The left shoe of a 2.8 m cutter bar needs an upright plate that carries the knife drive. Datum is the crank's axis; x runs outboard, z up.

- Behind: hydraulic motor, 80 mm pilot 5 long. In front: crank housing, 80 mm pilot 2.5 long. The same four M8 screws hold both, on a 100 mm circle at 45°.
- Rocker pin: pulled against the plate by an M8 bolt at x = -89.6, z = 62. A 30 mm boss, 88 mm long and welded to the plate's front round that hole, holds the pin in place.
- Portal foot behind, from x = -215 to -105: M10 bolts at x = -194.6 and -140.6, z = 138 and 24.
- Below: horizontal sole, top at z = -65. Outboard: a rim whose outer face is at x = 73.4.
- A 32 mm guard tube meets the front at x = -129.6, z = 88.

Inboard of x = -215 the grass must pass freely. In a jam the crank is pushed sideways with 5.3 kN, 192 mm ahead of the plate. Wet, dirty, 150 a year.

The plate ties crank, rocker pin and portal together, so their positions must come from one cut. I take 8 mm S355 from the laser and bore only the 80 mm seat. Both pilots share that bore: 5 + 2.5 mm fit in 8 without meeting, so motor and crank line up with nothing in between.

A jam gives 5.3 kN × 0.192 m = 1.0 kN m. Carried to the foot by the plate alone, about 155 mm high, this would mean some 600 MPa. So the whole lower edge, 288 mm long, is for welding to the sole, which is stiff in just that direction.

The outline follows the load. It is 225 mm high at the portal foot, then falls to a low shoulder round the crank with 30 mm corners. The M8 holes are 9 mm and the M10 holes 11 mm.

The model, in CadQuery:

```python
"""Drive plate, drawn flat: x runs outboard, y up. The crank's axis is at (1351.6, 84); z = 0 is the rear face, z = 8 the front."""

import math
import cadquery as cq

BEAM_ENDS = (-1592, 1233)
SHOE_T = 8
FOOT_BOLTS = {hand: [(inward, z) for inward in pair for z in (222, 108)] for hand, pair in [(1, (76, 22)), (-1, (36, 4))]}  # in from the beam's end, and height
SOLE_Z = 13
SOLE_T = 6
RIM_X = 1425
SOLE_TOP = SOLE_Z + SOLE_T
SWATH_IN = {1: 98, -1: 58}
ROCKER_AT = (1262, 146)
ROCKER_PIN_AT = {1: 58.5, -1: 65.5}
CON_ROD = 90
THROW = 12
CRANK_Z = 84
ROD_RISE = CRANK_Z + THROW - ROCKER_AT[1] + ROCKER_PIN_AT[1]
CRANK_AT = (ROCKER_AT[0] + math.sqrt(CON_ROD ** 2 - ROD_RISE ** 2), CRANK_Z)
CRANK_PCD = 100
CRANK_PILOT = 80


def slab(corners, thickness):
    """Extrudes an outline through corners (u, v) or (u, v, radius)."""
    body = cq.Workplane("XY").polyline([p[:2] for p in corners]).close().extrude(thickness)
    for p in corners:
        if len(p) > 2:
            corner = cq.selectors.NearestToPointSelector((*p[:2], thickness / 2))
            body = body.edges("|Z").edges(corner).fillet(p[2])
    return body


def end_x(hand, inward):
    """x of a place that lies so far in from the beam's left (1) or right (-1) end."""
    return BEAM_ENDS[hand > 0] - hand * inward


inner, (cx, cz) = end_x(1, SWATH_IN[1] - 2), CRANK_AT
plate = slab([(inner, SOLE_TOP), (RIM_X, SOLE_TOP), (RIM_X, cz + 54, 30), (cx + 35, cz + 84, 30), (1292, cz + 90, 30), (end_x(1, -14), 244, 14), (inner, 244, 10)], SHOE_T)
plate = (
    plate
    .pushPoints([(end_x(1, u), v) for u, v in FOOT_BOLTS[1]]).circle(11 / 2).cutBlind(SHOE_T)
    .pushPoints([ROCKER_AT]).circle(9 / 2).cutBlind(SHOE_T)
    .pushPoints([CRANK_AT]).circle(CRANK_PILOT / 2).cutBlind(SHOE_T)
)
bolts = (
    cq.Workplane("XY", origin=(cx, cz, 0))
    .polarArray(CRANK_PCD / 2, 45, 360, 4)
    .circle(9 / 2)
    .extrude(SHOE_T)
)

result = plate.cut(bolts)
```
